The heater cable of a vacuum source ends in a round MIL-DTL-5015 plug, size 18. The source needs the matching receptacle shell round its four pins.

- Datum: the end face of a stainless steel neck, 29 mm outside and 27 mm inside. The last 7 mm of its outside are straight.
- An insulator 21 mm across stands 4.6 mm out of the neck. The four 1.6 mm pins, on a 7.9 mm square, end 21.2 mm beyond the datum and must lie inside the shell's mouth.
- The plug's nut is threaded 1 1/8-18 UNEF and needs 16 mm of reach. The plug's body needs a bore of at least 24 mm.
- The plug must enter in one position only. Its keyway suits a key 2 mm wide, midway between two pins.
- It works in air, carries no vacuum, and is baked at 250 °C with the plug off.
- Quantity: 40 a year.

The plug settles the front half and the neck the rear, so the shell is a stepped tube turned from 304L. It matches the neck in growth and can be brazed to it.

At the rear a 29.1 mm socket slides 5 mm over the neck, with 0.05 mm a side for braze. Its floor stops on the neck's end face, which sets the shell's depth against the pins. From there a 24.2 mm bore runs to the mouth and clears the insulator by 1.6 mm all round.

The thread takes up the front 16 mm. At its relief 1.27 mm of wall is left. The mouth stands 5.3 mm beyond the pins' tips, so they are sheltered when no plug is on.

The key is 2 mm wide, 1.3 mm high and 11 mm long, and starts 1.5 mm inside the mouth. It is one piece with the shell: a land is left in the bore, and wire erosion removes all of it but the key. The open bore lets the wire pass straight through.

The part in CadQuery (millimetres):

```python
"""Connector shell. Its rear end is z = 0, the neck's end face is z = 5, and z runs toward the mouth."""

import cadquery as cq

EDGE = 0.5  # broken edges
CUP_D = 29
BRAZE_GAP = 0.05
SHELL_D, SHELL_BEAD, SHELL_STEP = 31, 32, 15.5
SHELL_THREAD, SHELL_PITCH, SHELL_REACH = 28.575, 1.411, 16  # MIL-DTL-5015 receptacle, size 18: 1 1/8-18 UNEF, 5/8 inch for the plug's nut
SHELL_L = SHELL_STEP + SHELL_REACH
SHELL_BORE, SHELL_LAP = 24.2, 5
SHELL_KEY_W, SHELL_KEY_H, SHELL_KEY_FROM, SHELL_KEY_TO = 2, 1.3, 19, 30


def section(*corners):
    """The half section of a round piece, from (diameter, z) corners."""
    return cq.Workplane("XZ").polyline([(d / 2, z) for d, z in corners]).close()


def rim(d, z0, z1, edge=EDGE):
    """An outside diameter from z0 to z1 with both edges broken."""
    step = edge if z1 > z0 else -edge
    return [(d - 2 * edge, z0), (d, z0 + step), (d, z1 - step), (d - 2 * edge, z1)]


def relief(pitch):
    return max(2 * pitch, 1.1)


def stud(d, pitch, shoulder, tip):
    """A male thread from its relief at the shoulder to its chamfered tip."""
    way, root = 1 if tip > shoulder else -1, d - 1.3 * pitch
    start = shoulder + way * relief(pitch)
    return [(root, shoulder), (root, start), (d, start), (d, tip - way * 0.65 * pitch), (root, tip)]


socket = CUP_D + 2 * BRAZE_GAP
shell = section(
    (socket, 0), *rim(SHELL_BEAD, 0, 2.5), (SHELL_D, SHELL_STEP - EDGE), (SHELL_D - 2 * EDGE, SHELL_STEP),
    *stud(SHELL_THREAD, SHELL_PITCH, SHELL_STEP, SHELL_L),
    (SHELL_BORE, SHELL_L), (SHELL_BORE, SHELL_LAP), (socket, SHELL_LAP),
).revolve(360, (0, 0), (0, 1))

# polarising key
key = (
    cq.Workplane("XY", origin=(0, 0, SHELL_KEY_FROM))
    .center(0, SHELL_BORE / 2 - SHELL_KEY_H / 2)
    .rect(SHELL_KEY_W, SHELL_KEY_H + EDGE)
    .extrude(SHELL_KEY_TO - SHELL_KEY_FROM)
    .cut(cq.Workplane("XY").circle(SHELL_BORE / 2 - SHELL_KEY_H).extrude(SHELL_L))
)

result = shell.union(key)
```
